Needed: the fixed housing that joins a robot's forearm to its wrist reducer. Distances run forward from the forearm's end face.

- Forearm end: Ø160, bore Ø110 and 6 mm deep, 20 M6 threads on Ø143, one Ø6 diamond pin on that circle, free along the radius, standing out 8 mm.
- Reducer output: face at 21 mm, looking back; pilot Ø42, eight M4 threads on Ø52. A Ø38 shaft hub passes through its middle.
- The reducer's outer flange, Ø95, turns with the wrist ahead of that face, inside this housing.
- A seal carrier closes the front at 50 mm: spigot Ø103.9, 16 M4 screws on Ø117, outside Ø128.
- A zero-setting cartridge (M10, with two M3 34 mm apart) stands square to the axis at 41.5 mm, opposite the pin, on a flat 61 mm from the axis.

Load: 60 N m bending, 74 N m twist. Hosed down; must pass a 220 mm opening. 400 a year.

Nearly every face and bore here is round and shares one axis, so I turn the housing from 6061-T6 bar and then drill, tap and paint it.

A web 10 mm thick lies against the reducer's output and passes the twist on. Eight M4 screws on Ø52 carry 74 / 0.026 / 8 ≈ 360 N each, which their clamping holds by friction. Ahead of the web the bore is Ø104, leaving 4.5 mm round the turning flange. Behind it a Ø90 bore gives room for the screw heads.

The outside is Ø128. That leaves a 12 mm wall, enough for the M4 threads on Ø117, and the heads of the M6 screws on Ø143 still clear it. The rear flange is Ø160 and 14 mm thick, with a 4 mm spigot of Ø109.92 that centres the housing. The reamed hole for the pin only fixes its angle. A milled flat and an M10 thread through the wall take the cartridge. Neither end face has an O-ring groove, so against the hose both joints need a bead of liquid gasket inside their screw circles, and the M10 thread needs thread sealant.

CAD program (build123d, mm):

```python
"""Wrist housing. z runs back from the wrist's centre; the forearm's end face lies at z = 280, so the brief's distances are 280 - z."""

import math
from functools import cache
from typing import NamedTuple
from build123d import *

FOREARM = 970
LEAD_IN = 0.8
WIDE_FIT = 0.04
FLANGE_DOWEL = (6, 16)
DOWEL_GRIP = 0.02
ARM_NOSE = 390
EXTENSION = 300
EXTENSION_FLANGE = 14
RING_CIRCLE = 143
RING_SCREWS = 20
WRIST_R = 80
WRIST_PILOT = 110
WRIST_JOINT = FOREARM - ARM_NOSE - EXTENSION
HOUSING_R = 64
HOUSING_FRONT = 230
HOUSING_BORE = 104
HOUSING_WEB = 10
SEAL_CIRCLE = 117
A4_SEAT = 240
A4_GAUGE_X = 238.5
A4_GAUGE_FLAT = 61
A4_FACE = 19
A4_OUTPUT_CIRCLE = 52
A4_PILOT = 42
GAUGE_THREAD = 10
GAUGE_PLATE = (44, 16, 2)
GAUGE_SCREWS = 34
NOTCH_FLOOR = 0.1
PITCH = {3: 0.5, 4: 0.7, 5: 0.8, 6: 1, 8: 1.25, 10: 1.5, 12: 1.5, 14: 1.5, 16: 2, 40: 1.5}
CLEARANCE = {3: 3.4, 4: 4.5, 5: 5.5, 6: 6.6, 8: 9, 10: 11}
WAYS = {"+X": (1, 0, 0), "-X": (-1, 0, 0), "+Y": (0, 1, 0), "-Y": (0, -1, 0), "+Z": (0, 0, 1), "-Z": (0, 0, -1)}
CUT = Mode.SUBTRACT


def facing(way, x=0, y=0, z=0, turn=0):
    """The plane through a point that looks along an axis, turned about it."""
    normal = Vector(WAYS[way])
    across = Vector(0, 1, 0) if "X" in way else Vector(1, 0, 0)
    return Plane((x, y, z), across.rotate(Axis((0, 0, 0), normal), turn), normal)


def polar(r, angle):
    return r * math.cos(math.radians(angle)), r * math.sin(math.radians(angle))


def ring(d, count, start=0):
    return [polar(d / 2, start + k * 360 / count) for k in range(count)]


def outline(points, plane=Plane.XY):
    """A face from corners (u, v); a third number rounds the corner, or chamfers it if it is negative."""
    spots, runs = [Vector(p[0], p[1]) for p in points], []
    for k, (p, spot) in enumerate(zip(points, spots)):
        size = p[2] if len(p) > 2 else 0
        a, b = (spots[k - 1] - spot).normalized(), (spots[(k + 1) % len(spots)] - spot).normalized()
        half = math.radians(a.get_angle(b)) / 2
        back = size / math.tan(half) if size > 0 else -size
        crown = spot + (a + b).normalized() * (size / math.sin(half) - size) if size > 0 else None
        runs.append((spot + a * back, crown, spot + b * back))
    edges = []
    for (start, crown, end), following in zip(runs, runs[1:] + runs[:1]):
        if (end - start).length > 1e-6:
            edges.append(Edge.make_line(start, end) if crown is None else Edge.make_three_point_arc(start, crown, end))
        if (following[0] - end).length > 1e-6:
            edges.append(Edge.make_line(end, following[0]))
    return Face(Wire(edges)).moved(plane.location)


def spin(points, plane=Plane.XY, mode=Mode.ADD):
    """Revolves the half section (radius, height) about the plane's normal."""
    revolve(outline(points, Plane(plane.origin, plane.x_dir, -plane.y_dir)), Axis(plane.origin, plane.z_dir), mode=mode)


def two_circles(r1, r2, length, hollow=0, plane=Plane.XY):
    """Two circles along u, joined by tangents or by arcs of radius hollow."""
    if hollow:
        u = ((r1 + hollow) ** 2 - (r2 + hollow) ** 2 + length**2) / (2 * length)
        centre = Vector(u, math.sqrt((r1 + hollow) ** 2 - u * u))
        a, b = centre.normalized(), (centre - Vector(length, 0)).normalized()
    else:
        a = b = Vector((r1 - r2) / length, math.sqrt(1 - ((r1 - r2) / length) ** 2))
    p, q = a * r1, Vector(length, 0) + b * r2
    top = Edge.make_three_point_arc(p, centre - (a + b).normalized() * hollow, q) if hollow else Edge.make_line(p, q)
    ends = [Edge.make_three_point_arc(s, tip, (s.X, -s.Y)) for s, tip in ((q, (length + r2, 0)), (p, (-r1, 0)))]
    return Face(Wire([top, ends[0], top.mirror(Plane.XZ), ends[1]])).moved(plane.location)


class Holes(NamedTuple):
    """Like holes that go down from a seat. kind: drill, tap, ream, flat (flat floor), seat (a fit with a lead-in), face (stock above the seat), groove (in a face), undercut (in a bore), slot (a face from one spot to the other) or notch (a V along the seat's x)."""
    seat: Plane
    spots: list
    d: float
    depth: float
    kind: str = "drill"
    through: bool = False
    cored: float = 0  # diameter that is open before the cut; of a groove, its inner one
    above: float = 0  # metal that stands above the seat
    point: float = 0.36  # of the drill, as a share of its radius


def bore(seat, d, depth, kind="seat", **more):
    return Holes(seat, [(0, 0)], d, depth, kind, **more)


def tapped_depth(holes):
    """How deep the tap drill goes."""
    return holes.depth + (0 if holes.through else 3 * PITCH[holes.d])


def machine(cuts):
    """Cuts the holes, seats and faces of a table from the piece being built."""
    tools = []
    for h in cuts.values():
        r, top = h.d / 2, 0 if h.kind == "undercut" else h.above + 0.5
        if h.kind == "notch":
            half = h.depth + top
            vee = Solid.extrude_taper(two_circles(half, half, h.d, plane=Plane(origin=(-r, 0, top))), (0, 0, NOTCH_FLOOR / 2 - half), 45)
            tools += [vee.moved(h.seat.location * Pos(*spot)) for spot in h.spots]
            continue
        if h.kind == "slot":
            (start, _), (end, _) = h.spots
            tools.append(Solid.extrude(two_circles(r, r, end - start, plane=Plane(origin=(start, 0, 0))), (0, 0, top)).moved(h.seat.location))
            continue
        if h.kind == "tap" and not h.through:
            core = r - PITCH[h.d] / 2
            shape = [(r, top), (r, -h.depth), (core, -h.depth), (core, -tapped_depth(h)), (0, -tapped_depth(h) - h.point * core)]
        elif h.kind == "seat":
            lead = min(LEAD_IN, h.d / 50)
            shape = [(r + lead, top), (r + lead, 0), (r, -lead), (r, -h.depth), (0, -h.depth)]
        else:
            point = h.point * r if h.kind in ("drill", "ream") and not h.through else 0
            shape = [(r, top), (r, -h.depth), (0, -h.depth - point)]
        section = [(h.cored / 2, top), *shape[:2], (h.cored / 2, -h.depth)] if h.kind == "groove" else [(0, top), *shape]
        tool = Solid.revolve(outline(section, Plane.XZ), 360, Axis.Z)
        tools += [tool.moved(h.seat.location * Pos(*spot)) for spot in h.spots]
    if tools:
        add(tools, mode=CUT)


def gauge_cuts(axis, face, wall, above=2):
    """The flat of a gauge's plate, and the threads of its cartridge and its two screws."""
    half = GAUGE_PLATE[0] / 2 - 9.5
    return {f"{axis} gauge seat": Holes(face, [(-half, 0), (half, 0)], 20, 0, "slot", above=above), f"{axis} gauge": bore(face, GAUGE_THREAD, wall, "tap", through=True),
            f"{axis} gauge screws": Holes(face, ring(GAUGE_SCREWS, 2), 3, 7, "tap")}


RING = ring(RING_CIRCLE, RING_SCREWS, 180 / RING_SCREWS)
RING_DOWEL = [(RING_CIRCLE / 2, 0)]


def turned(section, cuts=None, groove=()):
    """groove: the diameter of its floor, and its two sides."""
    with BuildPart() as piece:
        spin(section)
        if groove:
            floor, low, high = groove
            spin([(floor / 2, low), (floor, low), (floor, high), (floor / 2, high)], mode=CUT)
        machine(cuts or {})
    return piece.part


WEB_FRONT = A4_SEAT + A4_FACE
SEAL_SCREWS = ring(SEAL_CIRCLE, 16, 180 / 16)
HOUSING_SECTION = [
    (HOUSING_BORE / 2, HOUSING_FRONT, -LEAD_IN), (HOUSING_R, HOUSING_FRONT, -0.5), (HOUSING_R, WRIST_JOINT - EXTENSION_FLANGE), (WRIST_R, WRIST_JOINT - EXTENSION_FLANGE, -1.5), (WRIST_R, WRIST_JOINT, -0.5),
    (WRIST_PILOT / 2 - WIDE_FIT, WRIST_JOINT), (WRIST_PILOT / 2 - WIDE_FIT, WRIST_JOINT + 4, -LEAD_IN), (45, WRIST_JOINT + 4, -0.5), (45, WEB_FRONT + HOUSING_WEB),
    (A4_PILOT / 2, WEB_FRONT + HOUSING_WEB), (A4_PILOT / 2, WEB_FRONT, -0.5), (HOUSING_BORE / 2, WEB_FRONT)]
A4_GAUGE = facing("-X", -A4_GAUGE_FLAT, 0, A4_GAUGE_X)
HOUSING_CUTS = {
    "flange screws": Holes(facing("+Z", z=WRIST_JOINT), RING, CLEARANCE[6], EXTENSION_FLANGE, through=True),
    "output screws": Holes(facing("+Z", z=WEB_FRONT + HOUSING_WEB), ring(A4_OUTPUT_CIRCLE, 8, 22.5), CLEARANCE[4], HOUSING_WEB, through=True),
    "ring screws": Holes(facing("-Z", z=HOUSING_FRONT), SEAL_SCREWS, 4, 8, "tap"),
    "flange dowel": Holes(facing("+Z", z=WRIST_JOINT), RING_DOWEL, FLANGE_DOWEL[0] + DOWEL_GRIP, EXTENSION_FLANGE, "ream", through=True),
    **gauge_cuts("A4", A4_GAUGE, A4_GAUGE_FLAT - HOUSING_BORE / 2 + 1, above=HOUSING_R - A4_GAUGE_FLAT),
}


@cache
def make_wrist_housing():
    return turned(HOUSING_SECTION, HOUSING_CUTS)


result = make_wrist_housing()
```
